In every joint of a six-axis robot a small sliding pin stops the motor when the power goes, so we need 3,000 a year. It slides in a bronze sleeve with an 8 mm bore, 10.5 mm deep, and a 2 mm vent in the sleeve's floor lets air follow it. Heights count from the sleeve's floor.

A spring of 5.5 mm outside diameter and 15 mm free length stands on that floor and lifts the pin. A solenoid's flat face pushes it down from 17.2 to 14.7 mm, and must reach its own stop before the pin touches the floor. A lobed plate turns between 11 and 13 mm, its lobes passing 1.85 mm from the pin's axis. Raised, the pin must block them over the plate's full thickness; lowered, it must let them by. They strike it at motor speed, and then push with about 70 N.

Two diameters do the work. The 7.94 mm body blocks the lobes, and a 2.5 mm stem above it takes the solenoid's push while the lobes pass 0.6 mm away.

The body's top lies at 13 mm when raised, level with the plate's upper face, and at 10.5 mm when lowered, half a millimetre below the plate. Its lower end stays 0.4 mm off the floor, so the solenoid always closes on its own stop.

A 6 mm bore from below houses the spring and saves weight, which lets the pin rise sooner. It ends 5 mm under the body's top, so the pin is solid where the lobes hit it and where it leans on the sleeve's mouth. It has 0.03 mm of play all round.

It is turned from 42CrMo4 bar and hardened to 50 HRC against the blows; then its body is ground to size.

The part in build123d (millimetres):

```python
"""Brake pin."""

import math
from types import SimpleNamespace as Sizes
from build123d import *

EDGE = 0.3
BRAKE_LIFT = 2.5
REAR = Sizes(pilot=-3, race=3, register=3, flange=5, reader=7, shoulder=6, track=7.8, rim=8.6, sleeve=9.5, plate=10, plate_top=12, shim=13.3, shaft_end=16.8,
             web=17.2, top=22, out_track=24.8, hub_flange=26.5, hub_top=32)
PIN = Sizes(r=4, play=0.03, head=10.5, stem_r=1.25, bore=6, bore_depth=5.5, floor=-1, sleeve_low=-1.8, sleeve_r=5.5, collar_r=6.5, floor_gap=0.4, vent=2)
SOLENOID = Sizes(r=6.5, length=22, nose=10, pitch=0.75, plunger_r=2.5, collar=1, button=2)


def broken(points):
    """The corners of an outline; a point with a third value is chamfered by that much."""
    corners = []
    for before, here, after in zip([points[-1], *points], points, [*points[1:], points[0]]):
        if len(here) == 2:
            corners.append(tuple(here))
            continue
        for other in (before, after):
            share = here[2] / math.dist(here[:2], other[:2])
            corners.append(tuple(a + (b - a) * share for a, b in zip(here[:2], other[:2])))
    return corners


def section(points):
    """The half section (r, z) of a round piece."""
    return Face(Wire.make_polygon([(r, 0, z) for r, z in broken(points)]))


PIN_L = REAR.web - SOLENOID.collar - PIN.floor - BRAKE_LIFT


def brake_pin_profile(stock=0):
    """Solid where the plate's lobes strike it; with stock it is the pin as turned."""
    r = PIN.r - PIN.play + stock
    return [(PIN.bore / 2, PIN.floor_gap), (r, PIN.floor_gap, EDGE + stock), (r, PIN.head, 0.1 + stock), (PIN.stem_r, PIN.head), (PIN.stem_r, PIN_L, EDGE), (0, PIN_L), (0, PIN.bore_depth), (PIN.bore / 2, PIN.bore_depth)]


profile = brake_pin_profile()

with BuildPart() as piece:
    revolve(section(profile), axis=Axis.Z)

result = piece.part
```
